A reconnaissance quadcopter carries its exchange battery on top, and this part holds it. Datum: centre of the aircraft, height 0 at the four seats, nose to -y, mm.

- Seats: (±13.5, ±26), 7 across, with M2 threads from 3.2 below.
- Battery: 72 x 29 x 21, 88 g, held by a 16 x 1 strap.
- XT30 socket, 5.2 x 10.2 x 10.9, mouth up. Its leads rise near (24, -22), and it must come out without unsoldering.
- Two ranger boards, 20 x 20 x 0.8 with 1.6 notches in both lower corners, parts 3 deep behind. They look forward from y = -44.4 and back from y = 41.6, centred at height 10.6.
- Camera housings lie below at height 0. Looms between the seats need 12 of height.

Crash loads from the battery: 350 N down, 180 N sideways or forward. Batteries are changed by hand in the field. Build 100 a year.

Four legs stand directly on the seats, so the 350 N passes from the floor and walls straight down through them. The floor's underside is at least 13.5 mm up, clear of the looms. Ribs run from the legs to the thick wall at the strap slots, against sideways load.

PA12, laser-sintered, gives the tray, springs and socket holder in one piece, and is tough enough to snap.

The tray leaves the battery 0.6 mm a side. Its strap passes two 19 x 1.7 mm slots, where the wall is thickened to 3.8 mm because the strap pulls there. Screw heads sink through the floor, below the battery.

Each ranger goes in from below between two corner blocks. Barbs on tapered spring rails, 2.8 mm thick at the root, bend 0.5 mm and catch its notches. Ribs that pinch it by 0.04 mm wouldn't cure rattling: the board's thickness alone varies by about 0.08 mm either way and the sintered slot by more, so one board would rattle and another jam. The slot therefore leaves the board 0.2 mm of play, and once it has snapped in, a 2 mm drop of soft neutral-cure silicone between its face and each block's lip keeps it still. To change a board, the drops are cut first. The XT30 slides in from the rear with its leads on. A ledge takes the push of plugging, ribs in its grip grooves take the pull of unplugging, and a barb locks it.

The part in FreeCAD (millimetres):

```python
"""Battery cradle. Heights here are 69.5 more than in the brief: the four seats lie at z = BODY_TOP."""

import FreeCAD as App
import Part
from FreeCAD import Vector

M2_CLEAR = 2.4
HEAD_CLEAR = 4.3
BODY_TOP = 69.5
BOSS_X = 13.5
BOSS_Y = 26
BOSS_D = 7
SENSOR = 20
SENSOR_T = 0.8
SENSOR_NOTCH = 1.6  # in both lower corners, for the cradle's barbs
SLOT_PLAY = 0.2
SLOT_LEDGE = 0.7
SLOT_WALL = 0.9
SLOT_ROOM = 3.2
BARB = 0.5
THIN_WALL = 1.2
CRADLE_Z, CRADLE_FLOOR, CRADLE_TOP, CRADLE_WALL = 83, 85, 89.5, 1.4
CRADLE_PLAN = [(13.5, -44), (16.5, -37), (16.5, -22), (20, -14), (20, 10), (16.5, 18), (16.5, 40.7)]
TRAY_ENDS = (-38.8, 36)
UPPER_Z = BODY_TOP + SENSOR / 2 + 0.6  # the upper boards hang clear of the camera housings, and take none of the pack's load
UPPER_FRONT, UPPER_REAR, BLOCK_W, BLOCK_FACE, BLOCK_GAP, BLOCK_BEVEL = -44.4, 41.6, 27, 1.1, 16, 2.2
RAIL_W, RAIL_ROOT, RAIL_TIP = 3.6, 2.8, 1.4  # behind each upper board, two tapered spring rails; silicone at the blocks' lips stops its rattling
LEG_W, LEG_SEAT, FLOOR_RELIEF = 6, 71.5, 0.6
HAUNCH = (10, 3.5, 4)  # length, depth and width of the rib from each leg to the thick wall at the strap slots
FRONT_LEG = [(-35.5, CRADLE_Z), (-30.5, BODY_TOP), (-22.5, BODY_TOP), (-22, CRADLE_Z)]
REAR_LEG = [(18.5, CRADLE_Z), (20.5, BODY_TOP), (32, BODY_TOP), (40.7, CRADLE_Z)]
STRAP_SLOT = (-2, 19, 86.4, 1.7)  # middle, length, height, width; the strap runs out through both slots and under the floor
STRAP_BAR = 3.8  # thickness of the wall at the slots
FLOOR_WINDOWS = [(0, -32.5, 15, 7), (0, -23.5, 6, 5), (4.6, -11, 6, 10), (-4.6, -11, 6, 10), (4.6, 3, 6, 10), (-4.6, 3, 6, 10), (0, 18, 15, 8), (0, 31, 16, 7)]
FLOOR_HOLES = (6.4, -24, 3)
SLEEVE_AT, SLEEVE, SLEEVE_Z, SLEEVE_TOP, SLEEVE_EDGE = (24, -27.2), (11, 15), 74, 87.3, 0.5
INLET, INLET_Z, INLET_TOP, INLET_STEP = (8.4, 12.8), 71, 92.8, 0.7
XT30 = (5.2, 10.2)
XT30_SOCKET = 10.9
XT30_CUP = 2.8
XT30_GRIP = (1.2, 2.8, 0.6)  # the grip grooves in its sides: from, to, depth
INLET_SEAT = INLET_TOP - XT30_SOCKET


def corners(x, y):
    return [(x, y), (-x, y), (-x, -y), (x, -y)]


def both_sides(half):
    """An outline from its +x half."""
    return [*half, *[(-x, y) for x, y in reversed(half)]]


def slab(x, y, z):
    """A block between the given limits."""
    return Part.makeBox(x[1] - x[0], y[1] - y[0], z[1] - z[0], Vector(x[0], y[0], z[0]))


def outline(points, z):
    """A level polygon at height z, from (x, y) points."""
    flat = [Vector(x, y, z) for x, y in points]
    return Part.Face(Part.makePolygon([*flat, flat[0]]))


def upright(points, x):
    """A polygon across the x axis, from (y, z) points."""
    flat = [Vector(x, y, z) for y, z in points]
    return Part.Face(Part.makePolygon([*flat, flat[0]]))


def octagon(width, length, corner, z):
    x, y = width / 2, length / 2
    return outline(both_sides([(x - corner, -y), (x, corner - y), (x, y - corner), (x - corner, y)]), z)


def facing(angle, distance, z):
    """An upright frame that looks outward: x along the wall, y up, z out."""
    turn = App.Placement(Vector(0, 0, 0), App.Rotation(Vector(0, 0, 1), angle + 90))
    return turn * App.Placement(Vector(0, -distance, z), App.Rotation(Vector(1, 0, 0), 90))


UPPER_SENSORS = [facing(-90, -UPPER_FRONT, UPPER_Z), facing(90, UPPER_REAR, UPPER_Z)]

half, side = SENSOR / 2, CRADLE_PLAN[-1][0]
cap, sill, behind, rail = half + SLOT_PLAY + SLOT_WALL, CRADLE_Z - UPPER_Z, -SENSOR_T - SLOT_ROOM, -SENSOR_T - SLOT_PLAY
# An upper sensor board goes in from below, between two corner blocks
mount = slab((-BLOCK_W / 2, BLOCK_W / 2), (sill, cap), (behind - SLOT_WALL, BLOCK_FACE))
mount = mount.makeChamfer(0.6, [e for e in mount.Edges
                                if abs(e.CenterOfMass.x) > BLOCK_W / 2 - 0.01 and e.CenterOfMass.z > BLOCK_FACE - 0.01])
mount = mount.cut(slab((SLOT_LEDGE - half, half - SLOT_LEDGE), (-half, cap), (0, BLOCK_FACE)))
mount = mount.cut(slab((-BLOCK_GAP / 2, BLOCK_GAP / 2), (half, cap), (-2 * SLOT_ROOM, 0)))
slot = slab((-half - SLOT_PLAY, half + SLOT_PLAY), (-half, half + SLOT_PLAY / 2), (rail, 0))
slot = slot.fuse(slab((RAIL_W - half, half - RAIL_W), (-half, half - SLOT_WALL), (behind, 0)))
# On each side a barb at the end of a spring rail snaps into its notch
tip, ledge = SLOT_PLAY - half, SENSOR_NOTCH - half
spring = upright([(tip, rail), (tip, rail - RAIL_TIP), (sill, rail - RAIL_ROOT), (sill, rail)], half)
spring = spring.extrude(Vector(-RAIL_W, 0, 0))
barb = upright([(tip, rail), (ledge - 0.3, BARB - SENSOR_T), (ledge, BARB - SENSOR_T), (ledge, rail)], half)
barb = barb.extrude(Vector(SLOT_PLAY - SENSOR_NOTCH, 0, 0))
# The block's cheek runs out in a slope
slope = outline([(half + SLOT_PLAY, sill), (half + SLOT_PLAY, sill - BLOCK_BEVEL), (half + SLOT_PLAY + SLOT_WALL, sill - BLOCK_BEVEL), (BLOCK_W / 2, sill)], BLOCK_FACE - 0.6)
slope = slope.extrude(Vector(0, 0, behind))
catch = spring.fuse([barb, slope])
catch = catch.fuse(catch.mirror(Vector(0, 0, 0), Vector(1, 0, 0)))

cradle = outline(both_sides(CRADLE_PLAN), CRADLE_Z).extrude(Vector(0, 0, CRADLE_TOP - CRADLE_Z))
for way in (1, -1):
    for leg in (FRONT_LEG, REAR_LEG):
        cradle = cradle.fuse(upright(leg, way * side).extrude(Vector(-way * LEG_W, 0, 0)))
    for root, inward in ((FRONT_LEG[-1][0], 1), (REAR_LEG[0][0], -1)):
        haunch = upright([(root - inward, CRADLE_Z), (root - inward, CRADLE_Z - HAUNCH[1]), (root + inward * HAUNCH[0], CRADLE_Z)], way * (side - LEG_W))
        cradle = cradle.fuse(haunch.extrude(Vector(way * HAUNCH[2], 0, 0)))
# The legs are hollow from their inner sides, but for the tubes round the screws
tubes = slab((-side, side), (-BOSS_Y - BOSS_D / 2, BOSS_Y + BOSS_D / 2), (BODY_TOP, CRADLE_Z))
for leg in (FRONT_LEG, REAR_LEG):
    pocket = upright(leg, THIN_WALL - side).makeOffset2D(-THIN_WALL, join=2)
    cradle = cradle.cut(pocket.extrude(Vector(2 * (side - THIN_WALL), 0, 0)).cut(tubes))
cradle = cradle.cut(slab((LEG_W - side, side - LEG_W), (TRAY_ENDS[0] + CRADLE_WALL, TRAY_ENDS[1] - CRADLE_WALL), (CRADLE_Z, CRADLE_Z + FLOOR_RELIEF)))
cradle = cradle.removeSplitter()
for face in UPPER_SENSORS:
    matrix = face.toMatrix()
    cradle = cradle.fuse(mount.transformed(matrix))
    cradle = cradle.cut(slot.transformed(matrix))
    cradle = cradle.fuse(catch.transformed(matrix)).removeSplitter()

# Sleeve for the battery socket, on a neck
x, y = SLEEVE_AT
neck = slab((side - 1, x), (y - SLEEVE[1] / 2 + 2, y + SLEEVE[1] / 2 - 2.5), (SLEEVE_Z, SLEEVE_TOP))
sleeve = octagon(*SLEEVE, 0.8, SLEEVE_Z).extrude(Vector(0, 0, SLEEVE_TOP - SLEEVE_Z))
sleeve = sleeve.makeChamfer(SLEEVE_EDGE, [e for e in sleeve.Edges if e.CenterOfMass.z > SLEEVE_TOP - 0.01])
inlet = octagon(*INLET, 0.4, SLEEVE_TOP).extrude(Vector(0, 0, INLET_TOP - SLEEVE_TOP))
for part in (neck, sleeve.translated(Vector(x, y, 0)), inlet.translated(Vector(x, y, 0))):
    cradle = cradle.fuse(part)
skirt = INLET[0] / 2 - INLET_STEP, INLET[1] / 2
cradle = cradle.fuse(slab((x - skirt[0], x + skirt[0]), (y - skirt[1], y + skirt[1]), (INLET_Z, SLEEVE_Z))).removeSplitter()
# The socket slides in from the rear with its leads on: it stands on a ledge, two ribs lie in its grip grooves, and a barb snaps behind it
(wide, long), (low, high, deep), rear = (size / 2 for size in XT30), XT30_GRIP, y + SLEEVE[1] / 2
cradle = cradle.cut(slab((x - wide - SLOT_PLAY, x + wide + SLOT_PLAY), (y - long - SLOT_PLAY, rear), (INLET_SEAT, INLET_TOP)))
cradle = cradle.cut(slab((x - wide + INLET_STEP, x + wide - INLET_STEP), (y - long + INLET_STEP, rear), (INLET_SEAT - XT30_CUP, INLET_SEAT)))
cradle = cradle.cut(slab((x - skirt[0], x + skirt[0] - CRADLE_WALL), (y - skirt[1] + CRADLE_WALL, rear), (INLET_Z, INLET_SEAT - XT30_CUP)))
cradle = cradle.cut(slab((x - SLEEVE[0] / 2 + THIN_WALL, x + SLEEVE[0] / 2 - THIN_WALL), (y - SLEEVE[1] / 2 + CRADLE_WALL, rear), (SLEEVE_Z + THIN_WALL, INLET_SEAT - CRADLE_WALL)))
for middle in (x + wide, x - wide):
    cradle = cradle.fuse(slab((middle - deep + SLOT_PLAY, middle + deep - SLOT_PLAY),
                              (y - long - SLOT_PLAY, y + long + SLOT_PLAY),
                              (INLET_SEAT + low + SLOT_PLAY, INLET_SEAT + high - SLOT_PLAY)))
cheek, catch = x + wide + SLOT_PLAY, y + long + SLOT_PLAY / 2
barb = outline([(cheek, catch), (x + wide - BARB, catch), (x + wide - BARB, catch + 0.4), (cheek, rear - SLEEVE_EDGE)], INLET_SEAT + high)
cradle = cradle.fuse(barb.extrude(Vector(0, 0, SLEEVE_TOP - INLET_SEAT - high))).removeSplitter()

# The tray, with a cove round its floor
inside = outline(both_sides(CRADLE_PLAN), CRADLE_FLOOR).makeOffset2D(-CRADLE_WALL, join=2)
tray = inside.extrude(Vector(0, 0, CRADLE_TOP - CRADLE_FLOOR + 1))
reach = max(CRADLE_PLAN)[0] - STRAP_BAR
tray = tray.common(slab((-reach, reach), TRAY_ENDS, (CRADLE_FLOOR, CRADLE_TOP + 1))).removeSplitter()
tray = tray.makeFillet(1.2, [e for e in tray.Edges if e.BoundBox.ZLength > 1])
tray = tray.makeFillet(0.6, [e for e in tray.Edges if e.CenterOfMass.z < CRADLE_FLOOR + 0.01])
cradle = cradle.cut(tray)

for x, y, width, length in FLOOR_WINDOWS:
    window = slab((x - width / 2, x + width / 2), (y - length / 2, y + length / 2), (CRADLE_Z, CRADLE_FLOOR + 1))
    cradle = cradle.cut(window.makeFillet(1, [e for e in window.Edges if abs(e.Vertexes[0].Z - e.Vertexes[1].Z) > 1]))
for x in (FLOOR_HOLES[0], -FLOOR_HOLES[0]):
    cradle = cradle.cut(Part.makeCylinder(FLOOR_HOLES[2] / 2, CRADLE_FLOOR - CRADLE_Z + 1, Vector(x, FLOOR_HOLES[1], CRADLE_Z)))

middle, length, height, width = STRAP_SLOT
x, r = -side - 5, width / 2
front, back = middle - length / 2 + r, middle + length / 2 - r
strap = Part.Wire([
    Part.LineSegment(Vector(x, front, height - r), Vector(x, back, height - r)).toShape(),
    Part.Arc(Vector(x, back, height - r), Vector(x, back + r, height), Vector(x, back, height + r)).toShape(),
    Part.LineSegment(Vector(x, back, height + r), Vector(x, front, height + r)).toShape(),
    Part.Arc(Vector(x, front, height + r), Vector(x, front - r, height), Vector(x, front, height - r)).toShape(),
])
cradle = cradle.cut(Part.Face(strap).extrude(Vector(2 * (side + 5), 0, 0)))

for x, y in corners(BOSS_X, BOSS_Y):
    cradle = cradle.cut(Part.makeCylinder(HEAD_CLEAR / 2 - 0.05, CRADLE_TOP - LEG_SEAT, Vector(x, y, LEG_SEAT)))
    cradle = cradle.cut(Part.makeCylinder(M2_CLEAR / 2, CRADLE_TOP - BODY_TOP, Vector(x, y, BODY_TOP)))

result = cradle.removeSplitter()
Part.show(result)
```
